Two spur gears run in oil in the side of a robot's wrist. A cover has to close them in and let a fitter fill the oil.

Datum: the first gear's axis on the housing's flat joint face; x toward the tool, z across.

- The joint face is a rounded oval, from x = −96 to 164 and up to 82 mm to each side. Its tool end is cut off straight, 92 mm wide. The opening for the gears reaches from x = −54 to 154 and 54 mm to each side.
- Eight M6 threads, 14 deep: (−68, ±36), (−5, ±67), (66, ±62), (146, ±39).
- The gears' axes are at x = 0 and 100. The screw heads on their shafts stand 1 mm proud of the joint face and turn.
- Oil filler: a standard M16 x 1.5 plug, toward the rear.
- No pressure, but splashing oil inside; knocks, dust and adhesive outside. The wrist swings to any attitude.
- 1,000 a year.

I cast this cover in sand, in A356. The shape is rounded and hollow, the load is small, and weight at the wrist costs payload. A pattern is cheap enough for 1,000 a year.

The outside is a low dome, 26 mm high, that follows the housing's oval. It has few edges to catch on a panel. The hollow is 14 mm deep, which leaves 13 mm over the turning screw heads.

The joint face is milled flat over the whole outline, for liquid sealant. Eight screw seats are cut down to 6 mm above it, so that M6 x 16 screws get 10 mm of thread in the housing. The filler is at x = −68, where the metal stays thick: a flat seat at 12 mm, and a shallow hollow below that leaves 10 mm for the M16 thread. The filler stands outside the housing's opening, so the oil runs through this hollow, 2 mm high and 18 mm wide, to the opening's edge at x = −54. The casting is tumbled, then painted.

CAD program (CadQuery, mm):

```python
"""Side cover. Here y is the brief's z, and z is the height over the joint face."""

import cadquery as cq

STOCK = 4  # left on a cast face that is machined
CLEAR = {3: 3.4, 4: 4.5, 5: 5.5, 6: 6.6, 8: 9, 10: 11, 12: 13.5, 16: 17.5, 24: 26}
COUNTERBORE = {5: 10, 6: 11, 8: 14.5, 10: 17.5, 12: 20, 16: 26}
LEG = ((-96, 0), (-72, 54), (0, 82), (84, 73), (164, 46))  # half outline of the joint face
COVER_H = 26
COVER_SCREWS = [(x, s * z) for x, z in ((-68, 36), (-5, 67), (66, 62), (146, 39)) for s in (1, -1)]


def level(z, x=0, y=0):
    return cq.Workplane("XY", origin=(x, y, z))


def oblong(length, width, radius):
    return cq.Sketch().rect(length, width).vertices().fillet(radius)


def stacked(plane, bottom, top, height):
    """A ruled loft between two sketches."""
    return plane.placeSketch(bottom, top.moved(cq.Location(cq.Vector(0, 0, height)))).loft(ruled=True)


def leg_outline(z, size=1):
    """The joint face's outline, scaled about its middle."""
    middle = (LEG[0][0] + LEG[-1][0]) / 2
    points = [(middle + (x - middle) * size, y * size) for x, y in [*((x, -y) for x, y in LEG[:0:-1]), *LEG]]
    return level(z).spline(points).close().val()


def cover_skin():
    layers = ((-STOCK, 1.01), (4, 0.98), (13, 0.88), (20, 0.68), (24.5, 0.38), (COVER_H, 0.08))
    return cq.Workplane(obj=cq.Solid.makeLoft([leg_outline(z, size) for z, size in layers]))


def cover_room():
    bottom = -STOCK - 1
    room = stacked(level(bottom, 36), oblong(196, 100, 49), oblong(170, 74, 36), 14 - bottom)
    return room.union(stacked(level(bottom, -62), oblong(44, 20, 9), oblong(42, 18, 8), 2 - bottom))


cover = cover_skin().cut(cover_room())

# joint face
cover = cover.cut(level(-STOCK - 1, 34).box(330, 200, STOCK + 1, centered=(True, True, False)))

# screws, with their seats at z = 6
cover = cover.copyWorkplane(level(24)).pushPoints(COVER_SCREWS).cboreHole(CLEAR[6], COUNTERBORE[6], 18)

# plug, with its seat at z = 12
cover = cover.copyWorkplane(level(26)).pushPoints([(-68, 0)]).cboreHole(16, 26, 14)

result = cover
```
